A 630 kg boring rig is lowered into sewers on vertical chains from a spreader frame. It hangs from four points, two on each of its curved end shoes. This part is one such point.

- It joins the hollow side of a shoe, which has an inside radius of 585 mm. Heights count from the shoe's mid-height; the plate ends 247 mm above it.
- A block on the same side of the shoe reaches up to 62 mm and must stay clear.
- It takes a shackle pin of up to 30 mm.
- Two of the four points may carry the whole rig: 630 x 9.81 / 2 = 3.1 kN each, upwards.
- It is knocked about and stays wet.
- 20 are needed a year.

The pull is upright, so a flat plate standing on edge carries it in its strong direction. I laser-cut it from 12 mm S355, weld it to the shoe and paint it red so that it is easy to find.

The foot follows the shoe's 585 mm radius from 168 to 243 mm height, so the weld has no gap to fill and stays on the plate. The eye's centre stands 193 mm high and 67 mm in from the shoe, which leaves room for a shackle. Its 36 mm hole passes the 30 mm pin with play. A 34 mm outer radius leaves 16 mm of steel round the hole, and straight flanks run from it to the ends of the foot.

The foot is 80 mm long. With 3.1 kN about 61 mm out, it bends at 189 N m / 12,800 mm³ = 15 MPa, which leaves ample reserve for jerks and rust.

The part in CadQuery (millimetres):

```python
"""Lifting eye, drawn lying flat: Y is the height from the shoe's mid-height, and X = 0 is the shoe's outer face at that height, with the hollow side toward -X."""

import math
import cadquery as cq

SHOE_R = 600
SHOE_T = 15
EYE_T = 12
EYE_AT = (-115, 193)
EYE_R = 34
EYE_HOLE = 36
EYE_FOOT = (168, 243)


def shoe_x(z, depth=0):
    """Where the inside of a shoe, or an arc that much further in, lies at height z."""
    return math.sqrt((SHOE_R - SHOE_T - depth) ** 2 - z**2) - SHOE_R


low, high = [(shoe_x(z), z) for z in EYE_FOOT]
touch = []
for (x, z), side in ((low, -1), (high, 1)):
    dx, dz = x - EYE_AT[0], z - EYE_AT[1]
    angle = math.atan2(dz, dx) + side * math.acos(EYE_R / math.hypot(dx, dz))
    touch.append((EYE_AT[0] + EYE_R * math.cos(angle), EYE_AT[1] + EYE_R * math.sin(angle)))

eye = (
    cq.Workplane("XY")
    .moveTo(*low)
    .lineTo(*touch[0])
    .threePointArc((EYE_AT[0] - EYE_R, EYE_AT[1]), touch[1])
    .lineTo(*high)
    .threePointArc((shoe_x(EYE_AT[1]), EYE_AT[1]), low)
    .close()
    .moveTo(*EYE_AT)
    .circle(EYE_HOLE / 2)
    .extrude(EYE_T)
)

result = eye
```
